Needed: the small gear on the motor shaft of a solar model car.

- It drives an acetal wheel of 48 teeth, module 0.5, 20 degrees, profile shift -0.3, at 15 mm centres. The reduction is 4 : 1.
- From the tip of the shaft inward, the wheel's teeth lie at 1.5 to 3.0 mm and float by 0.3 mm either way. The motor's bearing boss begins at 6.2 mm.
- A road wheel turns 1.5 mm beyond the tip, so nothing may stand out there. It is taken off before a motor is changed.
- The shaft is 2 mm thick and knurled.
- The motor gives at most 2.3 mN m, and runs at 7,800 rpm under load.
- The gear must come off again when the motor is changed.
- No grease; 10,000 a year at low cost.

The ratio sets 12 teeth. At 20 degrees, a standard gear with fewer than 17 is undercut at the root. A shift of +0.3 just avoids that, and it matches the wheel's -0.3, so the 15 mm centres stay.

Nylon is moulded and runs dry against the acetal wheel. The tooth force is small: 2.3 mN m at a pitch radius of 3 mm is 0.8 N. The root radius of 2.4 mm leaves 1.45 mm of wall round the bore.

The face is 5 mm wide, far more than the wheel's 1.5 mm. It covers the wheel wherever that floats, and gives the bore length to grip. Pressed flush with the shaft's tip, it leaves 1.2 mm to the motor's boss, where a puller can reach in. The bore is 1.9 mm for a press fit on the knurl, with a lead-in at each end, so either end can go on first.

The model, in OpenSCAD:

```openscad
// Pinion.

$fn = 96;

PRESS_BORE = 1.9;  // wheels, gear and pinion
LEAD_IN = 0.3;
MODULE = 0.5;
PRESSURE_ANGLE = 20;
PINION_TEETH = 12;
SHIFT = 0.3;  // plus on the pinion, minus on the gear, so that a stock pair fits the same centres
BACKLASH = 0.15;
DEDENDUM = 1.5;
ROOT_ROUND = 0.17;
PINION_W = 5;

FLANK_STEPS = 12;
ROOT_STEPS = 24;
eps = 0.01;

function involute(a) = tan(a) * 180 / PI - a;
function polar(r, angle) = [r * cos(angle), r * sin(angle)];

// Involute teeth; the first one points along x.
module gear_outline(teeth, shift) {
    pitch_r = MODULE * teeth / 2;
    tip_r = MODULE * (teeth / 2 + 1 + shift);
    base_r = pitch_r * cos(PRESSURE_ANGLE);
    root_r = pitch_r - MODULE * (DEDENDUM - shift);
    thickness = MODULE * (PI / 2 + 2 * shift * tan(PRESSURE_ANGLE)) - BACKLASH / 2;
    foot_r = max(base_r, root_r + ROOT_ROUND);

    // Half the angle that a tooth spans at radius r
    function half(r) = thickness / (2 * pitch_r) * 180 / PI
        + involute(PRESSURE_ANGLE) - involute(acos(min(base_r / r, 1)));
    function point(r, tooth, side) = polar(r, 360 * tooth / teeth + side * half(r));

    flank = [for (k = [0:FLANK_STEPS]) foot_r + (tip_r - foot_r) * k / FLANK_STEPS];

    // Root arc, from foot to foot through the bottom of the gap
    gap = 180 / teeth - half(foot_r);
    chord = foot_r * sin(gap);
    depth = foot_r * cos(gap) - root_r;
    arc_r = (chord * chord + depth * depth) / (2 * depth);
    sweep = atan2(chord, arc_r - depth);

    function root_point(tooth, t) =
        let (a = 360 * (tooth + 0.5) / teeth)
        polar(root_r + arc_r, a) - polar(arc_r, a - t);

    polygon([
        for (k = [0:teeth - 1]) each [
            for (r = flank) point(r, k, -1),
            polar(tip_r, 360 * k / teeth),
            for (i = [FLANK_STEPS:-1:0]) point(flank[i], k, 1),
            for (i = [1:ROOT_STEPS - 1]) root_point(k, sweep * (2 * i / ROOT_STEPS - 1))
        ]
    ]);
}

// Bore with a lead-in at each open end.
module bore(d, bottom, top) {
    r = d / 2;
    mouth = (d + LEAD_IN) / 2;
    rotate_extrude()
        polygon([
            [0, bottom - eps], [mouth, bottom - eps], [mouth, bottom],
            [r, bottom + LEAD_IN], [r, top - LEAD_IN],
            [mouth, top], [mouth, top + eps], [0, top + eps]
        ]);
}

module pinion() {
    difference() {
        linear_extrude(PINION_W) gear_outline(PINION_TEETH, SHIFT);
        bore(PRESS_BORE, 0, PINION_W);
    }
}

pinion();
```
